A robot wheel has two thin side plates with rollers between them at the rim. The spacer fills the middle and keeps the plates parallel.

- Plates: inner faces 45.4 mm apart, each 2.28 mm thick, with a 22.25 mm centre hole. Both must be centred on the spacer.
- Six M5 bolts on a 48 mm circle run through everything. Each is tightened to 1 N m, about 1 kN.
- A hub flange lies flat against the outside of one plate. Its spigot, 18 mm across, reaches 21 mm into the wheel.
- The rollers need everything beyond a radius of 31 mm.
- Wheel load 75 N, indoors.
- 1,600 a year, and as light as the clamping allows.

The bolts press with 6 kN in all, and 1,600 pieces a year justify a simple mould. I choose PA6, injection moulded.

A solid cylinder would be heavy and would sink on cooling. Six pockets are therefore cored from each end, down to a 2.2 mm web in the middle. What remains is a 2.2 mm outer wall, a tube around the bore, a sleeve around each bolt and 1.6 mm ribs. About 650 mm2 bears on each plate, so the clamping pressure is 6,000 / 650 = 9 MPa.

The outside is 58 mm at the middle and tapers 0.6° to both ends, so that each mould half releases. The bore and bolt holes widen outward in the same way.

A 22 mm boss on each end centres its plate. It is 2.1 mm high, just less than the plate's thickness, so the hub's flange bears on the plate and not on nylon.

The model, in CadQuery:

```python
"""Wheel spacer."""

import math
import cadquery as cq

STAR_T = 2.28
WHEEL_W = 50
BOLTS = 6
BOLT_CIRCLE_R = 24
SPACER_D, SPACER_BORE, SPACER_BOSS_D, SPACER_BOSS_H, SPACER_WALL, SPACER_RIB, DRAFT = 58, 18.1, 22, 2.1, 2.2, 1.6, 0.6
SPACER_L, SPACER_HOLE = WHEEL_W - 2 * STAR_T, 5.3


def sin(angle):
    return math.sin(math.radians(angle))


def cos(angle):
    return math.cos(math.radians(angle))


def tan(angle):
    return math.tan(math.radians(angle))


def spacer_pocket():
    """One of the six hollows between the screw bosses, at the spacer's end face."""
    shrink = SPACER_L / 2 * tan(DRAFT)
    first, last = 180 - 360 / BOLTS, 180
    middle = (first + last) / 2
    # the wedge's sides lie half a rib away from the rays through the screws
    tip = SPACER_RIB / 2 / sin(180 / BOLTS)
    x, y = tip * cos(middle), tip * sin(middle)
    wedge = [
        (x, y),
        (x + SPACER_D * cos(first), y + SPACER_D * sin(first)),
        (x + SPACER_D * cos(last), y + SPACER_D * sin(last)),
        (x, y),
    ]
    return (
        cq.Sketch()
        .circle(SPACER_D / 2 - shrink - SPACER_WALL)
        .circle(SPACER_BOSS_D / 2 + 0.2, mode="s")
        .polygon(wedge, mode="i")
        .push([(BOLT_CIRCLE_R * cos(a), BOLT_CIRCLE_R * sin(a)) for a in (first, last)])
        .circle(SPACER_HOLE / 2 + shrink + SPACER_RIB, mode="s")
        .reset()
        .vertices()
        .fillet(1)
        .reset()
    )


half, end = SPACER_L / 2, SPACER_L / 2 + SPACER_BOSS_H

# sunk from the end face towards the middle
pocket = (
    cq.Workplane(cq.Plane(origin=(0, 0, half), xDir=(1, 0, 0), normal=(0, 0, -1)))
    .placeSketch(spacer_pocket())
    .extrude(half - SPACER_WALL / 2, taper=DRAFT)
    .faces("<Z")
    .edges()
    .fillet(0.6)
)

hole = cq.Solid.makeCone(SPACER_HOLE / 2, SPACER_HOLE / 2 + half * tan(DRAFT), half)
holes = (
    cq.Workplane("XY")
    .polarArray(BOLT_CIRCLE_R, 0, 360, BOLTS)
    .eachpoint(lambda loc: hole.moved(loc))
)

spacer = (
    cq.Workplane("XZ")
    .polyline([
        (SPACER_BORE / 2, 0),
        (SPACER_D / 2, 0),
        (SPACER_D / 2 - half * tan(DRAFT), half),
        (SPACER_BOSS_D / 2, half),
        (SPACER_BOSS_D / 2, end),
        (SPACER_BORE / 2 + end * tan(DRAFT), end),
    ])
    .close()
    .revolve(360, (0, 0, 0), (0, 1, 0))
)
for i in range(BOLTS):
    spacer = spacer.cut(pocket.rotate((0, 0, 0), (0, 0, 1), i * 360 / BOLTS))
spacer = spacer.cut(holes).mirror("XY", union=True)

result = spacer
```
